- 200 a year, for the connection box at the back of a welding robot's base.
- It closes the box's mouth and carries everything that plugs in there.
- Datum: the base's underside and the box's middle. The mouth has six M5 threads, at heights 41, 115 and 189 mm, 109 mm to either side. A gasket lies between; its window runs from 48 to 182 mm high and 99 mm to either side.
- To carry outside: two sockets (cut-out 36 × 82 mm, flange 43 × 113 mm, four M4 screws on 32 × 103 mm), an M25 × 1.5 gland for a stiff welding lead and an M12 × 1.5 gland for a gas hose.
- To carry inside: a circuit board of 86 × 72 mm on four M3 spacers, 76 × 62 mm apart, and an M5 earth screw.
- Plugs are pulled by hand; dust and spatter outside.

Everything mounts on one flat plate, so it can be fitted out on the bench and screwed on as a unit. It is laser-cut from S235, tapped, tumbled and powder-coated, with the threads plugged against the powder and bare metal left under the earth screw.

The thickness is 5 mm because the plate itself holds the threads. That gives an M4 screw seven turns and the M25 gland just over three, and no loose nuts are needed in the box.

The two sockets lie flat, one above the other on one side. Their 58 mm pitch leaves 15 mm between flanges. The board takes the upper part of the other side, with both glands below it, where the stiff welding lead passes under the board. The earth screw sits below the lower socket.

The outline is 170 × 238 mm with 10 mm corners, which puts 10 mm or more of plate around each fixing screw's centre.

The model, in FreeCAD:

```python
"""Connector plate, lying on its inner face: x is the height above the base's underside, y runs across from the box's middle, z points out of the box."""

import FreeCAD as App
import Part
from FreeCAD import Vector


def four(a, b, at=(0, 0)):
    """The corners of a rectangle, anticlockwise, a and b from its middle."""
    return [(at[0] + i * a, at[1] + j * b) for i, j in ((1, -1), (1, 1), (-1, 1), (-1, -1))]


def rounded(a0, a1, b0, b1, r, t):
    """A rounded rectangle, t thick."""
    box = Part.makeBox(a1 - a0, b1 - b0, t, Vector(a0, b0, 0))
    return box.makeFillet(r, [e for e in box.Edges if e.BoundBox.ZLength > t / 2])


def moved_to(places, at):
    return [(a + at[0], b + at[1]) for a, b in places]


CLEAR = {3: 3.4, 4: 4.5, 5: 5.5, 6: 6.6, 8: 9, 10: 11, 16: 18, 20: 22}
SOCKET_HOLE, SOCKET_SCREWS = (-18, 18, -41, 41, 3), four(16, 51.5)  # heavy-duty connector, size 16B
BOX_MIDDLE = (115, 0)
BOX_SCREWS = [(BOX_MIDDLE[0] + z, x) for z in (-74, 0, 74) for x in (-109, 109)]
BOX_LID = (30, 200, -119, 119, 10)
LID_T = 5
BOX_SOCKETS = [(148, -44), (90, -44)]  # power and signal
BOX_GLANDS = {25: (68, 36), 12: (68, 74)}
BOX_PE = (58, -50)
BOARD_AT = (133, 57)
BOARD_HOLES = four(38, 31)


def circles(places, d):
    return [Part.makeCylinder(d / 2, LID_T, Vector(a, b, 0)) for a, b in places]


def socket_openings(places):
    hole = rounded(*SOCKET_HOLE, LID_T)
    return [hole.translated(Vector(a, b, 0)) for a, b in places]


def socket_screws(places):
    return [q for p in places for q in moved_to(SOCKET_SCREWS, p)]


openings = socket_openings(BOX_SOCKETS)
for m, p in BOX_GLANDS.items():
    openings += circles([p], m)
openings += circles([BOX_PE], 5)
openings += circles(BOX_SCREWS, CLEAR[5])
openings += circles(socket_screws(BOX_SOCKETS), 4)
openings += circles(moved_to(BOARD_HOLES, BOARD_AT), 3)

result = rounded(*BOX_LID, LID_T).cut(openings)
Part.show(result)
```
